- Job: the fixed foot of a floor-mounted robot arm. It carries the turning column and houses the cable entry. 600 a year.
- Datum: floor at z = 0, base axis at the centre, front at 0°.
- Below: four steel pads with tops at z = 20, at 0°, 90°, 180° and 270°. Each has two M20 threads, 402 mm out and 105 mm either side of its centreline, and a 20 mm pin hole between them.
- Above: a reducer output, 280 mm across, face at z = 430, with twelve M16 threads on a 210 mm circle. The reducer's case, 328 mm across, turns with the column above z = 438, and the column's plate above z = 459; the plate's rim and the striker's boss reach down to z = 445.
- At the rear: a loose stop block, 55.7 mm wide and 44.7 mm high, slides ±16° at 220 mm radius, under a 10 mm lid with sixteen M8 screws. Its 36 mm nose stands up through the lid to z = 442, and is pushed by a striker on the column, the dog, that ends at z = 413. Foam blocks 50 × 80 × 46 mm lie beyond each end and pass on 46 kN. They serve once, so they are seen and changed from below, where one M6 screw holds each up.
- Round it: a cable loop at about 324 mm radius, inside a guard of 726 mm bore. The loop slides on plastic: a tray on the deck, a liner round shelf and fence, and a pad on the connector box.
- For service: a zeroing pin on the column comes down 244.5 mm out at 115°, and needs a notched face at z = 410. The reducer's oil leaves by an 8 mm hole, 90 mm out at 0°, and needs a drain with a plug.
- Rear connectors need about 120 × 120 mm of panel, 60 mm deep.
- Tilting moment up to 8 kNm.

A crash puts 46 kN × 0.22 m = 10 kNm of twist into this piece, on top of 8 kNm of tilting. Ductile iron is stiff and takes shock, and sand casting makes neck, deck, shelf and connector box in one piece.

The neck is a bell about 340 mm across with an 18 mm wall. Tilting stresses it to only about 6 MPa, so stiffness sets the size. It flares into a deck about 15 mm thick, on which the cable loop lies.

The reducer sits in a 280 H7 recess, 4 mm deep, on a 35 mm flange that is bolted from below. The feet are 32 mm thick. Tilting pulls about 5 kN on the worst M20 bolt.

The stop's track is milled 45 mm deep into a shelf at the rear, with 15 mm of iron left below it; only the foam blocks' pockets at its ends are cut right through. A fence, 8 mm thick, keeps the cables away from the stop. The connector box has 16 mm walls. The soles are milled first, as the datum for every other face.

CAD program (build123d, mm):

```python
"""Base frame."""

from collections import namedtuple
from functools import cache
from math import acos, asin, cos, degrees, radians, sin, tan
from build123d import *

X, Y, Z = Vector(1, 0, 0), Vector(0, 1, 0), Vector(0, 0, 1)
Holes = namedtuple("Holes", "plane spots d depth tap sink ream through lead", defaults=(0, None, False, False, 0))
Seat = namedtuple("Seat", "plane d height inner fit ramp", defaults=(0, False, 0))
Flat = namedtuple("Flat", "plane corners height")
BoltCircle = namedtuple("BoltCircle", "count d thread first")
Reducer = namedtuple("Reducer", "length nose output body flange flange_from flange_to case_bolts output_bolts bore race o_ring hub", defaults=(0,))
BlockClamp = namedtuple("BlockClamp", "size rise bore screw")
Gland = namedtuple("Gland", "thread flats holes")


def facing(origin, way, across=None):
    """The plane at origin whose normal is way."""
    return Plane(origin, across or (Y if abs(Vector(way).X) > 0.99 else X), way)


def at_spot(plane, spot, height=0):
    return Plane(plane.from_local_coords((*spot, height)), plane.x_dir, plane.z_dir)


def polar(r, angle):
    return (r * cos(radians(angle)), r * sin(radians(angle)))


def swung(corners, angle):
    """Corners or spots turned about the origin."""
    c, s = polar(1, angle)
    return [(u * c - v * s, u * s + v * c, *r) for u, v, *r in corners]


def ring_of(bolts):
    return [polar(bolts.d / 2, bolts.first + 360 * k / bolts.count) for k in range(bolts.count)]


def grid(us, vs):
    return [(u, v) for u in us for v in vs]


def oblong(u0, u1, v0, v1, r=0):
    return [(u0, v0, r), (u1, v0, r), (u1, v1, r), (u0, v1, r)]


def centred(size, r=0, at=(0, 0)):
    return oblong(at[0] - size[0] / 2, at[0] + size[0] / 2, at[1] - size[1] / 2, at[1] + size[1] / 2, r)


def sector(r0, r1, a0, a1, corner=0):
    """Corners of a ring sector; rounded corners lie beyond its angles."""
    def end(r, a, way):
        return (*(p + q for p, q in zip(polar(r, a), polar(corner, a + 90 * way))), corner)

    def arc(r):
        count = 1 + int((a1 - a0) // 180)
        half = (a1 - a0) / count / 2
        return [(*polar(r / cos(radians(half)), a0 + (2 * k + 1) * half), r) for k in range(count)]

    return [end(r0, a0, -1), end(r1, a0, -1), *arc(r1), end(r1, a1, 1), end(r0, a1, 1), *reversed(arc(r0))]


PAD = 20
RANGE = {"A1": [-185, 185], "A2": [-45, 125], "A3": [-210, 68], "A4": [-350, 350], "A5": [-120, 120], "A6": [-350, 350]}
STOCK = 3  # on every cast face that is machined
DRAFT = 2
PITCH = {3: 0.5, 4: 0.7, 5: 0.8, 6: 1, 8: 1.25, 10: 1.5, 12: 1.75, 16: 2, 20: 2.5}
CLEAR = {3: 3.4, 4: 4.5, 5: 5.5, 6: 6.6, 8: 9, 10: 11, 12: 13.5, 16: 17.5, 20: 22}  # ISO 273 medium
DRILL_POINT = 118
LARGEST_BORED, PILOT_PLAY = 100, 0.02  # larger pilots are circle-milled to the middle of H7
RAMP_ANGLE = 30
GAUGE_REACH, GAUGE_LONG_REACH, GAUGE_GAP = 36, 100, 2.5  # from a gauge's seat, and from its pin at rest, to the notched face
NOTCH_D, NOTCH_LAND = 8, 0.2


def notch(gauge, reach=GAUGE_REACH):
    """The cone that a drill's point leaves under a gauge."""
    return Holes(gauge.offset(GAUGE_GAP - reach), [(0, 0)], NOTCH_D, GAUGE_GAP + NOTCH_LAND)


MAIN_REDUCER = Reducer(140, 8, 280, 328, 370, 58, 88, BoltCircle(16, 348, 12, 11.25), BoltCircle(12, 210, 16, 15), 52, 18, (323, 3))
DRAIN_R = 90
DRAIN_D = 8
DRAIN_RECESS = (18, 1.5)
DRUM_D = 730
DRUM_WALL = 2
DRUM_FROM = 95
RIM_Z, DECK_Z, NECK_Z, A1_Z, NECK_HOLE_D = 91, 122, 434, 430, 146
BELL = [(NECK_HOLE_D / 2, NECK_Z + STOCK), (166, NECK_Z + STOCK), (175, DECK_Z, 60), (357, DECK_Z), (358, RIM_Z), (336, RIM_Z),
        (331, 106), (157, 108, 75), (148, 392, 12), (NECK_HOLE_D / 2, 392)]
DRAIN = facing((167, 0, 412), X)
FOOT_ANGLES = (0, 90, 180, 270)
FOOT_Z, FOOT_BOLT, FOOT_BOLT_R, FOOT_PIN = 52, 105, 402, 20
FOOT_SOLE = [(-205, -270, 10), (-205, -385, 10), (-152, -392, 10), (-140, -442, 25), (140, -442, 25), (152, -392, 10), (205, -385, 10), (205, -270, 10),
             (110, -322, 200), (-110, -322, 200)]
FOOT_WALL = [(-202, -274, 8), (-202, -382, 18), (-148, -386, 12), (-144, -338, 20), (0, -366, 380), (144, -338, 20), (148, -386, 12), (202, -382, 18),
             (202, -274, 8), (110, -325, 200), (-110, -325, 200)]
FOOT_BOLTS = grid((-FOOT_BOLT, FOOT_BOLT), (-FOOT_BOLT_R,))
INLET = facing((-385, 0, 190), -X, -Y)  # the connector box at the rear
INLET_HALF_WIDTH = 78
INLET_HALF_HEIGHT = 80
INLET_DEPTH = 64
INLET_WALL = 16
INLET_BOX = oblong(-INLET_HALF_WIDTH, INLET_HALF_WIDTH, -INLET_HALF_HEIGHT, INLET_HALF_HEIGHT, 10)
INLET_ROOM = oblong(INLET_WALL - INLET_HALF_WIDTH, INLET_HALF_WIDTH - INLET_WALL, INLET_WALL - INLET_HALF_HEIGHT, INLET_HALF_HEIGHT - INLET_WALL, 10)
INLET_FLOOR = INLET.offset(-INLET_DEPTH)
DATA_GROMMET = (16, 7.2)  # hole and bore
MOTOR_GLAND = Gland(40, 46, [((0, 0), 31)])
GLAND_WALL = 14
TRACK_R, TRACK_WIDTH, TRACK_DEPTH, TRACK_Z, SHELF_R, SHELF_Z = 220, 56, 45, 400, 280, 340
SLIDER_HALF_ANGLE = 16
SLIDER_PLAY = 0.15
SLIDER_NOSE_D = 36
DOG_D = 44
TRACK_BUFFER = (50, 80, 46)
TRACK_BUFFER_RECESS = 1.2
SLIDER_TRAVEL = round(RANGE["A1"][1] + 1 - 180 + 2 * degrees(asin((DOG_D + SLIDER_NOSE_D) / (4 * TRACK_R))))
TRACK_HALF_ANGLE = SLIDER_TRAVEL + SLIDER_HALF_ANGLE + degrees(asin(TRACK_BUFFER[1] / 2 / TRACK_R))  # to the middle of each block
TRACK_BLOCK, TRACK_POCKET = (centred([side + play for side in TRACK_BUFFER], 11, (TRACK_R - 1, 0)) for play in (0, 2 * SLIDER_PLAY))
TRACK_ENDS = [facing(Z * (TRACK_Z - TRACK_DEPTH - TRACK_BUFFER_RECESS), Z, (*polar(-1, s * TRACK_HALF_ANGLE), 0)) for s in (-1, 1)]
TRACK = sector(TRACK_R - TRACK_WIDTH / 2, TRACK_R + TRACK_WIDTH / 2, 177 - TRACK_HALF_ANGLE, 183 + TRACK_HALF_ANGLE, 11)
TRACK_SHELF, TRACK_FENCE = sector(156, SHELF_R, 113, 237, 10), sector(271, 279, 113, 237, 3)  # the fence keeps the cable loop out of the dog's way
TRACK_LID = 10
A1_GAUGE = facing((*polar(244.5, 115), TRACK_Z + TRACK_LID + GAUGE_LONG_REACH), Z)  # its pin passes between the slider's nose and the lid's screws
LOOP_R, LOOP_CLAMP_ANGLES = 324, (125, 125, 215, 255)  # the first clamp is on the base, the others are under the column
LOOP_CLAMP = BlockClamp((72, 30, 60), 30, 47.5, 29)
BRANCH_CLAMP = BlockClamp((59, 30, 42), 21, 28, 20)
TRAY_SPOTS = [polar(SHELF_R - 5.5, a) for a in range(-129, 112, 40)]
GLIDE_PAD_FACE = Plane.XY.offset(INLET.origin.Z + INLET_HALF_HEIGHT)
LINER_SCREW_ANGLES, LINER_SCREW_Z = [s * (180 - a) for a in (4, TRACK_HALF_ANGLE) for s in (1, -1)], TRACK_ENDS[0].origin.Z - 3
LINER_SCREWS = [facing((*polar(SHELF_R, a), LINER_SCREW_Z), (*polar(1, a), 0), Z) for a in LINER_SCREW_ANGLES]
MOTOR_SOCKET_AT = (-24, 0)
DATA_SOCKET_AT = (34, 0)
EARTH_AT = (34, -42)
FOOT_EARTH_AT = (-FOOT_BOLT_R, -52)
EARTH_BLOCK_AT = (14, 44)
EARTH_BLOCK_SCREWS = grid((-36.5, 36.5), (0,))


def all_feet(spots):
    return [spot for a in FOOT_ANGLES for spot in swung(spots, a)]


def clamp_spots(k):
    return [polar(LOOP_R + side * (LOOP_CLAMP if k < 2 else BRANCH_CLAMP).screw, LOOP_CLAMP_ANGLES[k]) for side in (-1, 1)]


DRUM_SCREW_Z = 109
DRUM_SCREW_ANGLES = (6, 56, 106, 156)
DRUM_PAD = oblong(345, 368, -13, 13, 3)  # at each screw and under the cable loop's clamp, milled back to leave a ledge for the guard
DRUM_SCREWS = [side * a for side in (1, -1) for a in DRUM_SCREW_ANGLES]
DRUM_PADS = [*DRUM_SCREWS, LOOP_CLAMP_ANGLES[0]]
BASE_HOLES = {
    "feet": Holes(Plane.XY.offset(FOOT_Z), all_feet(FOOT_BOLTS), CLEAR[20], FOOT_Z - PAD, sink=(44, 4.5), through=True),
    "pins": Holes(Plane.XY.offset(FOOT_Z), all_feet([(0, -FOOT_BOLT_R)]), FOOT_PIN, FOOT_Z - PAD, ream=True, through=True),
    "reducer": Holes(facing((0, 0, 395), -Z), ring_of(MAIN_REDUCER.output_bolts), CLEAR[16], 35, through=True),
    "track": Holes(Plane.XY.offset(TRACK_Z), [polar(TRACK_R + r, 180 + a) for r, a in grid((-38, 38), range(-49, 50, 14))], 8, 21, 17),
    "notch": notch(A1_GAUGE, GAUGE_LONG_REACH),
    "drain": Holes(Plane.XY.offset(A1_Z), [(DRAIN_R, 0)], DRAIN_D, A1_Z - DRAIN.origin.Z, sink=DRAIN_RECESS),
    "drain plug": Holes(DRAIN, [(0, 0)], 12, DRAIN.origin.X - DRAIN_R + 6, 16, sink=(20, 2)),
    "cable clamp": Holes(Plane.XY.offset(DECK_Z), clamp_spots(0), 6, 12, 10.5),
    "earth": Holes(INLET_FLOOR, [EARTH_AT], 6, 12, 10.5, sink=(20, 2)),
    "foot earth": Holes(Plane.XY.offset(FOOT_Z), [FOOT_EARTH_AT], 6, 16, 13, sink=(20, 2)),
    "earth block": Holes(at_spot(INLET_FLOOR, EARTH_BLOCK_AT), EARTH_BLOCK_SCREWS, 4, 11.5, 9.5),
    "tray": Holes(Plane.XY.offset(DECK_Z), TRAY_SPOTS, 6, 12, 10.5),
    "glide pad": Holes(GLIDE_PAD_FACE, grid((-335,), (-50, 50)), 6, 12, 10.5),
    **{f"liner {k}": Holes(plane, [(0, 0)], 6, 14, 11) for k, plane in enumerate(LINER_SCREWS[:2])},
    **{f"block {k}": Holes(plane, [(0, 0)], CLEAR[6], 22) for k, plane in enumerate(LINER_SCREWS[2:])},
    **{f"block thread {k}": Holes(plane.offset(-22), [(0, 0)], 6, 14, 14, through=True) for k, plane in enumerate(LINER_SCREWS[2:])},
    "data grommet": Holes(INLET_FLOOR, [DATA_SOCKET_AT], DATA_GROMMET[0], INLET_WALL, through=True),
    "inlet": Holes(INLET, grid((-70, 70), (-60, 60)), 6, 16, 13),
    **{f"drum {a}": Holes(facing((*polar(DRUM_D / 2 - DRUM_WALL, a), DRUM_SCREW_Z), (*polar(1, a), 0), Z), [(0, 0)], 6, 16, 12) for a in DRUM_SCREWS},
}
BASE_SEATS = [Seat(Plane.XY.offset(NECK_Z), 340, STOCK, NECK_HOLE_D - 4), Seat(Plane.XY.offset(A1_Z), MAIN_REDUCER.output, NECK_Z - A1_Z, NECK_HOLE_D - 4, True),
              Seat(A1_GAUGE.offset(-GAUGE_LONG_REACH), 30, STOCK),
              Seat(at_spot(INLET_FLOOR, MOTOR_SOCKET_AT, -INLET_WALL - 1), MOTOR_GLAND.thread + 0.4, INLET_WALL + 1),
              Seat(at_spot(INLET_FLOOR, MOTOR_SOCKET_AT, GLAND_WALL - INLET_WALL), MOTOR_GLAND.flats + 12, INLET_WALL - GLAND_WALL, MOTOR_GLAND.thread - 4)]
BASE_SCREW_SEAT = Seat(BASE_HOLES["reducer"].plane, 240, STOCK, NECK_HOLE_D - 4)
BASE_FLATS = [*(Flat(facing((0, 0, PAD), -Z, (*polar(1, a), 0)), oblong(-208, 208, 266, 446), STOCK) for a in FOOT_ANGLES),
              Flat(Plane.XY.offset(TRACK_Z), sector(169, 270, 122, 241, 11), STOCK), Flat(Plane.XY.offset(TRACK_Z - TRACK_DEPTH), TRACK, TRACK_DEPTH),
              *(Flat(end.offset(SHELF_Z - 1 - end.origin.Z), TRACK_POCKET, TRACK_Z - SHELF_Z + 1) for end in TRACK_ENDS),
              *(Flat(Plane.XY.offset(DRUM_FROM), sector(DRUM_D / 2 - DRUM_WALL, DRUM_D / 2 + 24, a - 2.2, a + 2.2, 11), DECK_Z - DRUM_FROM) for a in DRUM_PADS),
              Flat(INLET, oblong(-86, 86, -86, 86, 11), STOCK)]
PLATE_FROM = 445


def outline(corners):
    """A closed wire through corners (u, v), or (u, v, radius) where they are rounded."""
    points = [Vector(c[0], c[1]) for c in corners]
    ends, edges = [], []
    for k, (corner, p) in enumerate(zip(corners, points)):
        r = corner[2] if len(corner) > 2 else 0
        a, b = (points[k - 1] - p).normalized(), (points[(k + 1) % len(points)] - p).normalized()
        half = acos(max(-1, min(1, a.dot(b)))) / 2
        reach = r / tan(half)
        ends.append((p + a * reach, p + (a + b).normalized() * (r / sin(half) - r) if r else None, p + b * reach))
    for k, (start, middle, end) in enumerate(ends):
        following = ends[(k + 1) % len(ends)][0]
        if middle:
            edges.append(Edge.make_three_point_arc(start, middle, end))
        if (following - end).length > 1e-6:
            assert (following - end).dot(points[(k + 1) % len(ends)] - points[k]) > 0, f"the radius at {corners[k]} is too large"
            edges.append(Edge.make_line(end, following))
    return Wire(edges)


def inset(corners, by):
    """The outline with every side moved inward."""
    points = [Vector(c[0], c[1]) for c in corners]
    sense = 1 if sum(p.cross(q).Z for p, q in zip(points, points[1:] + points[:1])) > 0 else -1
    moved = []
    for k, (corner, p) in enumerate(zip(corners, points)):
        a, b = (p - points[k - 1]).normalized(), (points[(k + 1) % len(points)] - p).normalized()
        q = p + Z.cross(a + b) * (sense * by / (1 + a.dot(b)))
        r = corner[2] if len(corner) > 2 else 0
        moved.append((q.X, q.Y, r and max(r - by * (1 if a.cross(b).Z * sense > 0 else -1), 0.5)))
    return moved


def turned(profile, plane=Plane.XY, mode=Mode.ADD):
    """Revolves corners (radius, height) about the plane's normal."""
    section = Plane(plane.origin, plane.x_dir, -plane.y_dir) * Face(outline(profile))
    return revolve(section, Axis(plane.origin, plane.z_dir), mode=mode)


def slab(corners, start, end, plane=Plane.XY, mode=Mode.ADD, draft=0, edge=0):
    """Extrudes an outline from start to end; it narrows by the draft, and its far edge is rounded."""
    foot = plane.offset(start) * outline(corners)
    if draft:
        solid = Solid.make_loft([foot, plane.offset(end) * outline(inset(corners, abs(end - start) * tan(radians(draft))))], True)
    else:
        solid = Solid.extrude(Face(foot), plane.z_dir * (end - start))
    if edge:
        solid = solid.fillet(edge, solid.edges().group_by(Axis(plane.origin, plane.z_dir * (end - start)))[-1])
    add(solid, mode=mode)


def drill_size(holes):
    """The drill before tap or reamer."""
    if holes.tap:
        return holes.d - PITCH[holes.d]
    return round(holes.d) - 0.25 if holes.ream else holes.d


def drill(*patterns):
    """Cuts hole patterns: counterbore, thread or reamed length, and the drill's own depth and point."""
    tools = []
    for h in patterns:
        r, core = h.d / 2, drill_size(h) / 2
        top = h.lead + 0.5
        profile = [(0, top), (h.sink[0] / 2, top), (h.sink[0] / 2, -h.sink[1]), (r, -h.sink[1])] if h.sink else [(0, top), (r, top)]
        if h.through:
            profile += [(r, -h.depth - 1), (0, -h.depth - 1)]
        else:
            full, end = h.tap or h.depth, h.depth + h.ream
            profile += [(r, -full), (core, -full)] * (core < r) + [(core, -end), (0, -end - core / tan(radians(DRILL_POINT / 2)))]
        tool = Solid.revolve(Plane.XZ * Face(outline(profile)), 360, Axis.Z)
        tools += [at_spot(h.plane, spot).location * tool for spot in h.spots]
    add(tools, mode=Mode.SUBTRACT)


LEAD_IN = 0.5


def seat_size(seat):
    return seat.d + PILOT_PLAY * (seat.fit and seat.d > LARGEST_BORED)


def machine(*cuts):
    """Cuts seats and flats; a seat that fits has a lead-in."""
    for cut in cuts:
        if isinstance(cut, Flat):
            slab(cut.corners, 0, cut.height + 0.5, cut.plane, Mode.SUBTRACT)
        else:
            r, top = seat_size(cut) / 2, cut.height + 0.5
            lead, slope = (cut.ramp, tan(radians(RAMP_ANGLE))) if cut.ramp else (LEAD_IN, 1)
            mouth = [(r, cut.height - lead), (r + (lead + 0.5) * slope, top)] if cut.fit else [(r, top)]
            turned([(cut.inner / 2, 0), (r, 0), *mouth, (cut.inner / 2, top)], cut.plane, Mode.SUBTRACT)


@cache
def base_casting():
    with BuildPart() as base:
        turned(BELL)
        for angle in FOOT_ANGLES:
            side = Plane.XY.rotated((0, 0, angle))
            slab(FOOT_SOLE, PAD - STOCK, FOOT_Z, side, draft=DRAFT)
            slab(FOOT_WALL, FOOT_Z - 10, DRUM_FROM, side, draft=DRAFT)
        for angle in DRUM_PADS:
            slab(swung(DRUM_PAD, angle), RIM_Z, DECK_Z, draft=DRAFT)
        # Shelf with the stop's track, and the post for the zeroing notch.
        slab(TRACK_SHELF, SHELF_Z, TRACK_Z + STOCK)
        slab(TRACK_FENCE, TRACK_Z, PLATE_FROM, edge=2)
        slab(inset(TRACK, STOCK), TRACK_Z + STOCK, TRACK_Z - TRACK_DEPTH + STOCK, mode=Mode.SUBTRACT)
        turned([(0, -TRACK_LID), (12, -TRACK_LID), (11, STOCK), (0, STOCK)], A1_GAUGE.offset(-GAUGE_LONG_REACH))
        # Connector box.
        slab(INLET_BOX, -INLET_DEPTH - INLET_WALL, STOCK, INLET)
        slab(INLET_ROOM, STOCK + 1, -INLET_DEPTH, INLET, Mode.SUBTRACT, edge=4)
    return base.part


with BuildPart() as base:
    add(base_casting())
    machine(*BASE_SEATS, BASE_SCREW_SEAT, *BASE_FLATS)
    drill(*BASE_HOLES.values())

result = base.part
```
